- Holds two horizontal body plates of a walking robot apart, and lines them up beside each leg.
- Datum: top face of the lower plate, on the post's axis. The upper plate's underside is at 53.5 mm.
- Both plates are 1.5 mm thick, with a 4.6 mm hole on the axis. The holes should line up within about 0.2 mm.
- A circuit board's edge lies 6 mm from the axis, and a servo's flange 8 mm.
- Load: up to 40 N sideways at the upper plate, when a foot is caught.
- With the legs off, the upper plate comes off for service with a screwdriver.
- Dry, indoors. 12 a year.

The 53.5 mm between plates is set by two shoulders on one turned piece of 6 mm 6061-T6 bar. That diameter leaves 3 mm to the circuit board.

With both ends held, 40 N gives 40 x 53.5 / 2 = 1,070 N mm. At the shoulder, where the M3 thread hollows the bar, the section modulus is 19.9 mm³, so the stress is 54 MPa, far below yield.

A 4.4 mm spigot at each end enters the 4.6 mm hole and lines up the plates. It is 1.2 mm high in a 1.5 mm sheet, so the screw's head clamps the sheet before it can touch the spigot. Each end is drilled 10 mm deep and threaded M3 for 8 mm. The spigots' rims are broken 0.15 mm. Both ends are alike, so a post cannot go in upside down.

The part in OpenSCAD (millimetres):

```openscad
// Deck post. Its shoulders lie at z = 0 and POST_H.

$fn = 96;

DECK_T = 1.5;
M3 = 3;
M3_DRILL = 2.5;
LOWER_TOP = 85;
UPPER_TOP = 140;
POST_D = 6;
POST_H = UPPER_TOP - DECK_T - LOWER_TOP;
POST_THREAD = 8;
POST_DRILLED = 10;
SPIGOT_D = 4.4;
SPIGOT_H = 1.2;
SPIGOT_EDGE = 0.15;
eps = 0.01;

// A rod with both rims chamfered, standing on z = 0.
module chamfered_rod(d, h, edge) {
    hull() {
        cylinder(d = d - 2 * edge, h = h);
        translate([0, 0, edge])
            cylinder(d = d, h = h - 2 * edge);
    }
}

// A countersunk M3 thread and its drilled end, going down from z = 0.
module threaded_hole() {
    translate([0, 0, -POST_DRILLED])
        cylinder(d = M3_DRILL, h = POST_DRILLED + eps);
    translate([0, 0, -POST_THREAD])
        cylinder(d = M3, h = POST_THREAD + eps);
    translate([0, 0, -SPIGOT_EDGE])
        cylinder(r1 = M3 / 2, r2 = M3 / 2 + SPIGOT_EDGE + eps, h = SPIGOT_EDGE + eps);
}

difference() {
    union() {
        cylinder(d = POST_D, h = POST_H);
        translate([0, 0, -SPIGOT_H])
            chamfered_rod(SPIGOT_D, POST_H + 2 * SPIGOT_H, SPIGOT_EDGE);
    }
    translate([0, 0, POST_H + SPIGOT_H])
        threaded_hole();
    translate([0, 0, -SPIGOT_H])
        rotate([180, 0, 0])
            threaded_hole();
}
```
